The dust bin of a robot vacuum cleaner needs a cover that seals it, comes off without tools and serves for lifting out the full bin, about 3 N. Measure from the centre of the bin's rim, z up. The rim is 146 x 86 mm with 10 mm corners and 1.5 mm walls; a 1.5 mm foam ring, 3.1 mm wide, with a strip across the filter, is to be squeezed by a third, which takes about 8 N.

At each end, at y 0, a ramped catch 10 mm wide projects to x ±74.15 and ends at z -17. A filter cartridge 76 mm wide, level with the rim, has its front face at y -23.5 and must be held back on its seat. Behind it two walls, as high as the rim and within x ±39, enclose the clean air; the foam strip, 4.5 mm wide, lies along the cartridge's rear top edge at y -35.5 to -31, so that no dust passes over it. The bin stands in a well of 151.8 x 86.4 mm that narrows by 1 degree a side. A lid at z 3.5 must keep it down. 100,000 covers a year.

Hand opening and one-piece latches point to moulded ABS. The plate is 1.5 mm thick and lies at z 1, which leaves 1 mm for the 1.5 mm foam.

At each end a strap 26 mm wide and 1.8 mm thick hangs down. A window in it leaves two legs and a cross bar, which snaps under the catch by about 0.75 mm. With 18 mm of leg, bending 0.8 mm strains the root by 1.5 × 1.8 × 0.8 / 18² = 0.7 %, which ABS takes repeatedly. The strap ends in a tab for a fingernail.

Two wells in the top, 10 mm deep, leave a bridge 8 mm wide between them for finger and thumb. Two posts end 0.1 mm under the lid, so the bin cannot rise.

Four small wedges with a 2 mm lead-in slide down in front of the filter and push it onto its seat as the cover closes. A shallow skirt just inside the foam stiffens the plate. It is left out for 80 mm behind the filter, where the walls round the clean air reach the rim.

The part in CadQuery (millimetres):

```python
"""Bin cover, drawn in its place in the robot: the centre of the bin's rim lies at (0, -4, 65), z up."""

import math
import cadquery as cq

DRAFT = 1
SLIGHT = 0.6
SHUT_OFF = 3.2  # lean of the edges at which the mould's halves slide onto each other
COVE = 0.8
SIDES = (-1, 1)  # left, right
DECK = 68.5
MOUTH_Y = 25
BIN = (146, 86)
BIN_Y = -4
BIN_R = 10
BIN_TOP = 65
BIN_WALL = 1.5
BIN_COVER_Z = 66
LATCH_W = 10
LATCH_Z = 48
STRAP_W = 26
STRAP_T = 1.8
FILTER = (76, 50, 11.5)
FILTER_Y = -39

FILTER_FACE = FILTER_Y + FILTER[2]
STRAP_X = BIN[0] / 2 + 0.2


def rounded(width, depth, radius):
    return cq.Sketch().rect(width, depth).vertices().fillet(radius)


def bin_outline(more=0):
    return rounded(BIN[0] + 2 * more, BIN[1] + 2 * more, BIN_R + more)


def level(z):
    """A workplane at that height, centred on the bin."""
    return cq.Workplane("XY", origin=(0, BIN_Y, z))


top, tip = BIN_COVER_Z + BIN_WALL, LATCH_Z - 6
wells = [(s * 18, 0) for s in SIDES]

cover = level(BIN_COVER_Z).placeSketch(bin_outline()).extrude(BIN_WALL)
cover = cover.union(level(BIN_COVER_Z).rect(2 * (STRAP_X + STRAP_T), STRAP_W).extrude(BIN_WALL))

# finger wells
cover = cover.union(
    level(BIN_COVER_Z)
    .pushPoints(wells)
    .placeSketch(rounded(28 + 2 * BIN_WALL, 18 + 2 * BIN_WALL, 5 + BIN_WALL))
    .extrude(top - 11.5 - BIN_COVER_Z, taper=DRAFT)
)
cover = cover.edges(
    cq.selectors.BoxSelector((-40, BIN_Y - 15, BIN_COVER_Z - 0.01), (40, BIN_Y + 15, BIN_COVER_Z + 0.01))
).fillet(COVE)
cover = cover.cut(
    level(top)
    .pushPoints(wells)
    .placeSketch(rounded(28, 18, 5))
    .extrude(-10, taper=DRAFT)
    .faces("<Z")
    .edges()
    .fillet(COVE)
)

# skirt, open at the filter
skirt = (
    level(BIN_COVER_Z)
    .placeSketch(bin_outline(-BIN_WALL - 1.7))
    .extrude(-2.8)
    .cut(level(BIN_COVER_Z).placeSketch(bin_outline(-BIN_WALL - 2.9)).extrude(-2.8))
    .cut(
        cq.Workplane("XY", origin=(0, FILTER_Y - 20, BIN_COVER_Z))
        .box(FILTER[0] + 4, 20, 10, centered=(True, False, True))
    )
)
cover = cover.union(skirt)

# under the lid, which keeps the bin down
post_height = DECK - 0.1 - top
cover = cover.union(
    cq.Workplane("XY", origin=(0, 0, top))
    .pushPoints([(s * (BIN[0] / 2 - 9), MOUTH_Y + 6) for s in SIDES])
    .circle(4 / 2 + post_height * math.tan(math.radians(DRAFT)))
    .extrude(post_height, taper=DRAFT)
)

y = FILTER_FACE + 0.1  # wedges with a lead-in of 2 draw the filter frame onto its seat
wedge = [(y, BIN_COVER_Z), (y, BIN_TOP - 0.8), (y + 2, BIN_TOP - 4), (y + 3.8, BIN_TOP - 4), (y + 5, BIN_COVER_Z)]
for x in (-30, -10, 10, 30):
    cover = cover.union(
        cq.Workplane("YZ", origin=(x, 0, 0))
        .polyline(wedge)
        .close()
        .extrude(1, both=True)
        .intersect(
            cq.Workplane("XY", origin=(x, y, BIN_COVER_Z))
            .rect(1.4, 20)
            .extrude(BIN_TOP - 5 - BIN_COVER_Z, taper=SLIGHT)
        )
    )

# straps: two legs and a cross bar, which snaps under the bin's catch and ends in a tab for the nail
strap = [
    (STRAP_X, BIN_COVER_Z),
    (STRAP_X + STRAP_T, BIN_COVER_Z),
    (STRAP_X + STRAP_T - 0.25, tip),
    (STRAP_X + 0.6, tip),
    (STRAP_X + 0.22, tip + 1.5),
]
for s in SIDES:
    cover = cover.union(
        cq.Workplane("XZ", origin=(0, BIN_Y, 0))
        .polyline([(s * x, z) for x, z in strap])
        .close()
        .extrude(STRAP_W, both=True)
        .intersect(level(BIN_COVER_Z).rect(280, STRAP_W).extrude(tip - BIN_COVER_Z, taper=6))
    )

# latch windows
cover = cover.cut(
    level(top)
    .pushPoints([(s * (STRAP_X + (6 - 0.95) / 2), 0) for s in SIDES])
    .rect(6 + 0.95, LATCH_W + 1.2)
    .extrude(LATCH_Z - top, taper=SHUT_OFF)
)

result = cover
```
